Left-hand floor for the driver's foot on an open electric vehicle. The driver also steps on it to climb aboard.

- Datum: the vehicle's centreline, at the middle of the front bearer's top. x runs outward, y rearward.
- Two level bearers, 20 mm wide, lie at y = 0 and y = 172. Each has M5 threaded inserts at x = 100 and 245.
- A cable tunnel ends at x = 67.
- An upright tube, 40 mm in diameter, passes at (322, -35).
- A floor tube, 40 mm in diameter and level with the bearers' tops, runs round the outside with its middle at x = 322. Its front run ends at y = -135, and its rear run starts at y = 255.
- A pedal's bracket ends at y = -133.
- Load: 750 N on one foot, anywhere on the board.
- Wet shoes, rain and sun. No screw head may catch a sole.
- 100 a year.

The front edge is the hard place. It reaches 122 mm past the front bearer's face with nothing under it. A 750 N step there gives 92 N m, and over the straight 228 mm width an 18 mm board sees about 7 MPa and gives a little over a millimetre.

So I use 18 mm plywood, varnished against the wet. A router cuts outline, holes and edges in one setting, without a tool to pay for.

The outline follows its neighbours. It starts 3 mm from the tunnel and 1 mm behind the pedal's bracket. Beside the upright tube it stops at x = 298, 4 mm clear. Behind that tube it widens to 320, over the floor tube, to give the foot more room.

Four M5 screws hold it. Their heads sit in counterbores, 13 mm wide and 6 deep, which leaves 12 mm of wood under them. The top edges are rounded by 2 mm.

Plain varnish is slippery under a wet shoe, and the driver climbs aboard over this board. So 0.5 mm quartz grit is strewn into the wet varnish over the whole top, and sealed with one thin coat. The counterbores are plugged meanwhile, so that the screws' heads seat flat.

The part in OpenSCAD (millimetres):

```openscad
// Footboard left. x runs outward from the vehicle's centreline, and z = 0 is the bearers' top.
// y runs rearward, but the front bearer's middle is at y = 460 here, not 0 as in the brief.

$fn = 192;
eps = 0.01;

BEARER_Y = [460, 632];
FLOOR_SCREWS = [for (x = [100, 245], y = BEARER_Y) [x, y]];
CLEAR = 5.5;  // M5

FLOOR_BOARD_T = 18;
COUNTERBORE = [13, 6];  // diameter, depth
BOARD_EDGE = 2;
EDGE_STEPS = 12;

foot = 425;  // y of the side rail's foot
corners = [
    [70, 328, 25], [298, 328, 62], [298, foot + 26, 12],
    [320, foot + 62, 60], [320, 708, 80], [70, 708, 25]
];

function unit(v) = v / norm(v);

// Points of an outline from counterclockwise corners [x, y, radius], moved inward by inset.
function outline(corners, inset = 0) = [
    for (k = [0 : len(corners) - 1])
        let (
            n = len(corners),
            c = corners[k],
            before = corners[(k + n - 1) % n],
            after = corners[(k + 1) % n],
            p = [c[0], c[1]],
            u = unit(p - [before[0], before[1]]),
            v = unit([after[0], after[1]] - p),
            turn = atan2(cross(u, v), u * v),
            side = sign(turn),
            centre = p + unit(v - u) * c[2] / cos(turn / 2),
            start = atan2(u[1], u[0]) - 90,
            steps = ceil(abs(turn) * $fn / 360)
        )
        for (i = [0 : steps])
            let (a = start + turn * i / steps)
            centre + (side * c[2] - inset) * [cos(a), sin(a)]
];

// A board with its top edge rounded by r. All of the outline must be visible from the corners' mean.
module rounded_board(corners, thickness, r) {
    // [inset, z] from the bottom face up over the rounded edge
    profile = concat(
        [[0, 0]],
        [for (i = [0 : EDGE_STEPS])
            let (a = 90 * i / EDGE_STEPS)
            [r * (1 - cos(a)), thickness - r + r * sin(a)]]
    );
    rings = [for (q = profile) [for (p = outline(corners, q[0])) [p[0], p[1], q[1]]]];
    n = len(rings[0]);
    m = len(rings);
    middle = [for (c = corners) 1 / len(corners)] * corners;
    bottom = n * m;
    top = bottom + 1;

    polyhedron(
        points = concat(
            [for (ring = rings) for (p = ring) p],
            [[middle[0], middle[1], 0], [middle[0], middle[1], thickness]]
        ),
        faces = concat(
            [for (i = [0 : n - 1]) [i, (i + 1) % n, bottom]],
            [for (j = [0 : m - 2], i = [0 : n - 1])
                let (
                    k = (i + 1) % n,
                    a = j * n + i,
                    b = a + n,
                    c = (j + 1) * n + k,
                    d = j * n + k
                )
                for (triangle = [[a, b, c], [a, c, d]]) triangle],
            [for (i = [0 : n - 1]) [(m - 1) * n + (i + 1) % n, (m - 1) * n + i, top]]
        ),
        convexity = 4
    );
}

// Feature: holes along z.
module holes(points, d, z = [-1, 99]) {
    for (p = points)
        translate([p[0], p[1], z[0]])
            cylinder(d = d, h = z[1] - z[0]);
}

module make_wood_board(corners, thickness, screws) {
    difference() {
        rounded_board(corners, thickness, BOARD_EDGE);
        holes(screws, CLEAR);
        holes(screws, COUNTERBORE[0], [thickness - COUNTERBORE[1], thickness + eps]);
    }
}

// Finish: varnish all over, with 0.5 mm quartz grit in it on the whole top outside the counterbores
make_wood_board(corners, FLOOR_BOARD_T, FLOOR_SCREWS);
```
